- Hangs one end of a lift's motor plate under a deck and carries the lift's two slotted switches.
- Datum: a vertical axis through an M4 clearance hole in the deck and another in the motor plate. The plate's top lies 63 mm below the deck's underside.
- The deck has a second hole, for M3, at x = 9, y = -5.5.
- The lift's flag rises at y = 0, with its edge at x = -8.5. Each switch is 10.8 mm tall, its slot 7.5 mm deep, and has two M3 holes 19 mm apart along y. They stand 4.5 and 59 mm above the motor plate.
- A lead clip for M3 goes about halfway up, at y = -9.5.
- Load: the lift's stall thrust, 133 N, pulls the motor plate down. Two guide rods share it.
- Indoors; 800 a year.

This is a short tie bar whose faces matter more than its strength. Even with all 133 N on it, the section through the lower switch holes sees only about 133 / (8 × 20 - 13) = 0.9 MPa. I mill it from 6061 flat bar, with both ends faced so that the 63 mm is true.

The bar is 8 mm thick, which leaves 2 mm beside the M4 thread in each end. It puts the switches' seat at x = -4, and the flag then reaches 6.3 mm into their slots. The width is 26 mm, to hold threads 19 mm apart with material outside them.

On a single screw the bar could turn and take the switches off the flag. So the top has a lug, 9 mm long and 6 mm thick, tapped M3 for the deck's second hole. The rest of the back is milled away. The lower switch's threads and the clip's go right through; the upper switch's are blind.

CAD program (CadQuery, mm):

```python
"""Hanger."""

import math
import cadquery as cq

sides = (-1, 1)  # near, far
PITCH = {2.5: 0.45, 3: 0.5, 4: 0.7, 5: 0.8, 10: 1.5}
switch_holes = 19
hanger_clip_h = -40
deck_t = 8
motor_plate_h = -71
hanger_x, hanger_y, hanger_size = 53, 10, (8, 26)
hanger_lug, lug_screw = (9, 6), (62, 4.5)  # reach and thickness; a second screw keeps the hanger from turning
lift_switch_hs = (-66.5, -12)


def tapped(places, m, depth):
    """Blind threads, drilled three pitches deeper."""
    r, deep = (m - PITCH[m]) / 2, depth + 3 * PITCH[m]
    tip = r / math.tan(math.radians(140 / 2))
    tool = (
        cq.Workplane("XZ")
        .polyline([(0, 0), (m / 2, 0), (m / 2, -depth), (r, -depth), (r, -deep), (0, -deep - tip)])
        .close()
        .revolve(360, (0, 0), (0, 1))
        .val()
    )
    return places.eachpoint(lambda loc: tool.moved(loc), True)


tall, (t, w), (home_h, limit_h) = -deck_t - motor_plate_h, hanger_size, lift_switch_hs
on_face = lambda s, h: (h - motor_plate_h, s * switch_holes / 2)

top = cq.Workplane("XY", origin=(0, 0, tall))
bottom = cq.Workplane("YX")
face = cq.Workplane("ZY", origin=(-t / 2, 0, 0))

hanger = (
    cq.Workplane("XY")
    .box(t, w, tall, centered=(True, True, False))
    .union(
        cq.Workplane("XY", origin=(t / 2, 0, tall - hanger_lug[1]))
        .box(hanger_lug[0], w, hanger_lug[1], centered=(False, True, False))
    )
    .cut(tapped(top.pushPoints([(0, 0)]), 4, 10))
    .cut(tapped(bottom.pushPoints([(0, 0)]), 4, 10))
    .cut(
        top.pushPoints([(lug_screw[0] - hanger_x, lug_screw[1] - hanger_y)])
        .circle(3 / 2)
        .extrude(-hanger_lug[1])
    )
    .cut(
        face.pushPoints([*(on_face(s, home_h) for s in sides), on_face(-1, hanger_clip_h)])
        .circle(3 / 2)
        .extrude(-t)
    )
    .cut(tapped(face.pushPoints([on_face(s, limit_h) for s in sides]), 3, 6.5))
)

result = hanger
```
